A servo measures its output angle with a potentiometer, and this key joins the potentiometer's shaft to the output gear. Any looseness here shows up as hunting. Datum: the mouth of the gear's pocket, z upwards.

- Pocket: steel, 3.46 × 3.96 mm at the mouth, 3.6 mm deep, narrowing by 0.5° on each side.
- Sensor shaft: 3 mm brass with two flats 1.65 mm apart, from z = −0.2 to 1.8, tip bevelled.
- The sensor is set to its middle first. The gear is then lowered over the shaft blind, with the key roughly in line, either way round; the key must find the flats by itself.
- It turns ±90° and may not press the sensor endways for good.
- It stays in the gear when the gear is lifted off.
- Some grease, motor warmth up to about 70 °C.
- 20,000 a year.

No looseness and no lasting end push together mean a spring grip that can slide. A small fork does both, and acetal is springy and slippery enough; it is moulded flat, 2.8 mm thick.

The head is 3.96 mm wide and meets the narrowing pocket near its floor with 0.05 to 0.06 mm of grip, which holds it in the gear.

Two fingers, 0.8 mm thick, end in pads 1.55 mm apart, so each bends 0.05 mm on the 1.65 mm flats. Over a 2.15 mm lever that is about 5 N a finger and 1.3% strain, and the fork slides with roughly 3 N. Behind the fingers the pocket leaves room to bend.

The mouth flares to 2.25 mm to catch the bevelled shaft. The fork is symmetrical, so either way round fits. Acetal creeps when warm, so the grip has to be checked after ageing.

The model, in CadQuery:

```python
"""Sensor key. A flat fork, its fingers' tips at y = 0. Here y points upwards, and y = 0 lies 0.1 mm above the mouth of the gear's pocket."""

import cadquery as cq

KEY_POCKET_W = 3.9
KEY_L, KEY_T, KEY_WALL, KEY_GAP, KEY_GRIP, KEY_PINCH = 3.5, 2.8, 0.8, 1.9, 0.06, 0.1
POT_FLATS = 1.65

head, back, inside, pad = (KEY_POCKET_W + KEY_GRIP) / 2, KEY_GAP / 2 + KEY_WALL, KEY_GAP / 2, (POT_FLATS - KEY_PINCH) / 2
root = KEY_L - KEY_WALL
half = [(head - 0.2, KEY_L), (head, KEY_L - 0.2), (head, root), (back, root - 0.2), (back, 0),
        (pad + 0.35, 0), (pad, 0.45), (pad, 0.65), (inside, 0.9), (inside, root - 0.2), (inside - 0.2, root)]
key = (
    cq.Workplane("XY")
    .workplane(offset=-KEY_T / 2)
    .polyline(half + [(-x, y) for x, y in reversed(half)])
    .close()
    .extrude(KEY_T)
)

result = key
```
